The body of a motor controller bolts to a metal face and passes 6 W into it; from the middle of that face, x runs across, y along and z up. It carries a 1.5 mm plate at each end, for 100 x 50 x 100 mm overall, on M3 screws at x 0 and ±44, z 3.4 and 46.6, and M4 square nuts, 7 x 7 x 3.2 mm, that slide along x ±31.9 in top and bottom and pull with 1,000 N. A board stack slides in endways, reaching z 42.4, with a 93 mm wide, 1.6 mm board on z 11, a greased block of 20 x 64 mm landing on z 3 at x 15 without wiping the floor, and two pillars on z 7; M3 button heads, 5.7 x 1.65 mm, stay sunk at (15, ±27) and (-23, ±25). Yearly need: 2,000.

Nuts, boards and end screws all run lengthwise, so one extruded section in aluminium 6063-T6 serves them, sawn and milled to 97 mm.

The T-slots are 7.5 mm wide and 5 mm deep with a 4.8 mm mouth. At 1,000 N a nut bends the 1.5 mm lips to about 150 MPa. The floor is 7 mm, leaving 2 mm above the slots, and drops to 3 mm under the block in a recess 22.2 mm wide.

Guides 2.8 mm apart let the board ride 0.6 mm high, so the grease stays off the floor on the way in, provided that body and stack are held upside down and the board rests on the upper guides; upright, the block would lie on the floor and wipe it. The end screws enter channels of 2.5 mm core size, open outwards by 60°, which avoids thin closed cores in the die; they are tapped 12 mm deep.

From below, 4 mm holes let the stack shift by 0.5 mm. Counterbores 1.9 mm deep under the block and 4 mm under the pillars sink the heads.

The model, in CadQuery:

```python
"""Housing."""

from math import radians, tan
import cadquery as cq

WIDTH, HEIGHT, DEPTH, CORNER = 100, 50, 100, 2
PLATE = 1.5
LENGTH = DEPTH - 2 * PLATE
WALL, FLOOR, ROOF, ROOT, SLIDE_PLAY = 3, 7, 6.6, 0.6, 1.1  # inner section
GUIDE, GUIDE_REACH, GUIDE_GAP = 1.6, 2, 2.8  # board guides
SLOT_PITCH, SLOT_MOUTH, SLOT_WIDTH, SLOT_DEPTH, LIP = 63.8, 4.8, 7.5, 5, 1.5  # T-slots for DIN 557 M4 nuts
EDGE = 0.4
CHANNEL_PITCH, CHANNEL_INSET, CHANNEL_OPENING = 44, 3.4, 60
CHANNEL_TAP, CHANNEL_MOUTH = 12, 3.8
CASE_SCREWS = [(x, z) for z in (CHANNEL_INSET, HEIGHT - CHANNEL_INSET) for x in (-CHANNEL_PITCH, 0, CHANNEL_PITCH)]
M3 = 3
M3_CORE = 2.5
FLOOR_HOLE, FLOOR_BORE, FLOOR_SEAT = 4, 7, 1.9  # the floor screws float by 0.5, so the boards' sockets, lined up with the end plates, place the stack; they are clamped there only once these screws are tight
SPREADER_X = 15
SPREADER_W = 20
SPREADER_T = 8
MOUNT_ALONG = 54
ANCHORS = [(0, -MOUNT_ALONG / 2), (0, MOUNT_ALONG / 2)]
FLOOR_SCREWS = [(SPREADER_X + x, y) for x, y in ANCHORS]
BOARD = 1.6
PILLARS = [(-23, y) for y in (-25, 25)]  # they fix the power board's heavy side to the floor
PILLAR_SEAT = 4
POWER_Z = WALL + SPREADER_T
FRONT = cq.Plane(origin=(0, -LENGTH / 2, 0), xDir=(1, 0, 0), normal=(0, -1, 0))
REAR = cq.Plane(origin=(0, LENGTH / 2, 0), xDir=(-1, 0, 0), normal=(0, 1, 0))
BOTTOM = cq.Plane(origin=(0, 0, 0), xDir=(1, 0, 0), normal=(0, 0, -1))


def section():
    return cq.Workplane("XZ", origin=(0, 0, HEIGHT / 2))


def housing_profile():
    bed = (  # the spreader's bed
        section()
        .center(SPREADER_X, WALL - HEIGHT / 2 + FLOOR / 2)
        .rect(SPREADER_W + 2 * SLIDE_PLAY, FLOOR)
        .extrude(LENGTH / 2, both=True)
    )
    guides = (
        section()
        .center(0, POWER_Z + (BOARD - HEIGHT) / 2)
        .rarray(WIDTH - 2 * WALL - GUIDE_REACH, GUIDE_GAP + GUIDE, 2, 2)
        .rect(GUIDE_REACH, GUIDE)
        .extrude(LENGTH / 2, both=True)
    )
    cavity = (
        section()
        .center(0, (FLOOR - ROOF) / 2)
        .rect(WIDTH - 2 * WALL, HEIGHT - FLOOR - ROOF)
        .extrude(LENGTH / 2, both=True)
        .union(bed)
        .cut(guides)
        .edges("|Y")
        .fillet(ROOT)
    )
    slots = (
        section()
        .rarray(SLOT_PITCH, HEIGHT - SLOT_DEPTH - LIP, 2, 2)
        .rect(SLOT_WIDTH, SLOT_DEPTH - LIP)
        .extrude(LENGTH / 2, both=True)
        .edges("|Y")
        .fillet(EDGE)
    )
    mouths = (
        section()
        .rarray(SLOT_PITCH, HEIGHT - LIP, 2, 2)
        .rect(SLOT_MOUTH, LIP)
        .extrude(LENGTH / 2, both=True)
    )
    channels = (
        section()
        .rarray(CHANNEL_PITCH, HEIGHT - 2 * CHANNEL_INSET, 3, 2)
        .circle(M3_CORE / 2)
        .extrude(LENGTH / 2, both=True)
    )
    profile = (
        section()
        .rect(WIDTH, HEIGHT)
        .extrude(LENGTH / 2, both=True)
        .edges("|Y")
        .fillet(CORNER)
        .cut(cavity)
        .cut(slots)
        .cut(mouths)
        .cut(channels)
    )
    flare = CHANNEL_INSET * tan(radians(CHANNEL_OPENING / 2))
    for x in (-CHANNEL_PITCH, 0, CHANNEL_PITCH):
        for side in (-1, 1):
            root, rim = side * (HEIGHT / 2 - CHANNEL_INSET), side * HEIGHT / 2
            opening = (
                section()
                .polyline([(x, root), (x - flare, rim), (x + flare, rim)])
                .close()
                .extrude(LENGTH / 2, both=True)
            )
            profile = profile.cut(opening)
    return profile


part = housing_profile()
for end in (FRONT, REAR):
    part = (
        part.copyWorkplane(cq.Workplane(end))
        .pushPoints(CASE_SCREWS)
        .cskHole(M3, CHANNEL_MOUTH, 90, CHANNEL_TAP)
    )
for screws, seat in ((FLOOR_SCREWS, FLOOR_SEAT), (PILLARS, PILLAR_SEAT)):
    part = (
        part.copyWorkplane(cq.Workplane(BOTTOM))
        .pushPoints(screws)
        .cboreHole(FLOOR_HOLE, FLOOR_BORE, seat, FLOOR)
    )

result = part
```
